- The single front wheel of a light toy car, in a fork that swivels freely.
- Datum: the wheel's middle, on its axle, 5.3 mm above the floor.
- The fork's legs are 2.9 mm apart at the axle, and their outer faces are 3.8 mm from the middle. Each has an eye of 3.05 mm over a sprung throat of 2.2 mm, through which the axle is pushed in from below.
- The nearest part of the fork above is 5.8 mm from the axle.
- It carries up to 0.26 N at 1 m/s, about 1,800 rpm, on hard floors. It must roll and swivel with little drag, as the push on the car is only 0.03 N.
- 50,000 a year.

Wheel and axle are one nylon moulding, so there is nothing to assemble but the snap into the fork. The stubs are 2.8 mm thick, which leaves 0.25 mm of play in the eyes, yet is 0.6 mm more than the throat, so the wheel stays in. They reach 4 mm either side, through the full width of the legs, and their ends are rounded to help them in.

The height of the axle sets the diameter, 10.6 mm, which leaves 0.5 mm to the fork above. The tread is 2 mm wide, but its edges are rounded by 0.85 mm, so only 0.3 mm touches the floor and the wheel scrubs little as it swivels. The hub is 2.3 mm wide and meets the legs before the rim can rub.

Between hub and rim are three windows, with spokes of 1.4 mm.

The model, in build123d:

```python
"""Nose wheel."""

from build123d import *

PLAY = 0.25  # running fits
WHEEL_D, WHEEL_T, WHEEL_HUB_D, WHEEL_HUB_W, RIM_BORE, SPOKE_W, AXLE_L = 10.6, 2, 4.2, 2.3, 6.8, 1.4, 8
EYE_D = 3.05


def rounded(corners, plane=Plane.XY):
    """A polygon of corners (u, v, radius)."""
    with BuildSketch(plane) as outline:
        Polygon(*[c[:2] for c in corners], align=None)
        for u, v, radius in corners:
            if radius:
                fillet(outline.vertices().sort_by_distance((u, v, 0))[0], radius)
    face = outline.sketch.face()
    return face if face.normal_at().dot(plane.z_dir) > 0 else -face


def turned(profile):
    """A profile of (radius, z) or (radius, z, rounding), revolved about z."""
    with BuildPart() as body:
        revolve(rounded([(*p, 0)[:3] for p in profile], Plane.XZ), Axis.Z)
    return body.part


def wheel_disc():
    """Its axle lies along z."""
    hub, tread = WHEEL_HUB_W / 2, WHEEL_T / 2
    half = [(0, hub), (WHEEL_HUB_D / 2 - 0.3, hub), (WHEEL_HUB_D / 2 - 0.15, tread), (WHEEL_D / 2, tread, 0.85)]
    with BuildPart() as wheel:
        add(turned([*half, *[(p[0], -p[1], *p[2:]) for p in reversed(half)]]))
        with BuildSketch():
            Circle(RIM_BORE / 2)
            Circle(WHEEL_HUB_D / 2, mode=Mode.SUBTRACT)
            with PolarLocations(RIM_BORE / 2, 3):
                Rectangle(RIM_BORE, SPOKE_W, mode=Mode.SUBTRACT)
        extrude(amount=WHEEL_T, both=True, mode=Mode.SUBTRACT)
    return wheel.part


stub, end = (EYE_D - PLAY) / 2, AXLE_L / 2
with BuildPart() as wheel:
    add(wheel_disc())
    add(turned([(0, end), (stub, end, 0.5), (stub, -end, 0.5), (0, -end)]))

result = wheel.part
```
